This is the closed end of a hydraulic pulling cylinder, and it joins the tube to the pivot eye. The pivot's axis is the datum. The eye offers a flat face at 82 mm, about 83 mm wide and 90 mm high. The tube begins at 140 mm; it is 108 mm outside, with a turned socket of 91 mm in its end.

Oil works only on the far side of the piston, so this part sees air inside and a straight pull. The pull is 179 kN at most, and pulses by up to 45 kN at each stroke of the machine. The tube must end up in line with the eye. It works outdoors or in a dusty hall; plan for 800 a year.

The part carries tension from a 108 mm tube into a face only 83 mm wide, for years of pulsing. I turn it from S355 bar, which welds well to both neighbours.

Toward the eye the neck is 80 mm, just inside the flat. An 18 mm bevel at 45° leaves a 44 mm land to stand on and gives a weld of π(40² − 22²) = 3,500 mm². The pulses load it with 13 MPa and the full pull with 51. A cone then widens the neck to the tube's 108 mm, without a sharp step.

At the tube a spigot of 90.9 mm, 8 mm long, enters the socket and lines the two up. The shoulder is bevelled to form half of a 60° V, so the weld can fuse right through, with the spigot as its backing. That seam has about 2,650 mm² and pulses by 17 MPa.

The part in CadQuery (millimetres):

```python
"""Cylinder base."""

import cadquery as cq

LEAD_IN = 1
EYE_FLAT = 82
BORE_D = 90
TUBE_Z = (140, 545)
TUBE_R = (54, 61)
WELD_ROOT, WELD_BEVEL, NECK_R, NECK_BEVEL = 1.5, 4, 40, 18
TUBE_SOCKET, SPIGOT_LENGTH = (BORE_D + 1, 20), 8  # turned to size: it takes the base's spigot, and lets the grinding wheel run out

SOCKET_R = TUBE_SOCKET[0] / 2
SPIGOT_R = (TUBE_SOCKET[0] - 0.1) / 2
CYLINDER_BASE = [
    (0, EYE_FLAT),
    (NECK_R - NECK_BEVEL, EYE_FLAT),
    (NECK_R, EYE_FLAT + NECK_BEVEL),
    (NECK_R, 110),
    (TUBE_R[0], 126),
    (TUBE_R[0], TUBE_Z[0] - WELD_BEVEL),
    (SOCKET_R + WELD_ROOT, TUBE_Z[0]),
    (SPIGOT_R, TUBE_Z[0]),
    (SPIGOT_R, TUBE_Z[0] + SPIGOT_LENGTH),
    (0, TUBE_Z[0] + SPIGOT_LENGTH),
]

base = (
    cq.Workplane("XZ")
    .polyline(CYLINDER_BASE)
    .close()
    .revolve(360, (0, 0, 0), (0, 1, 0))
    .faces(">Z")
    .edges()
    .chamfer(LEAD_IN)
)

result = base
```
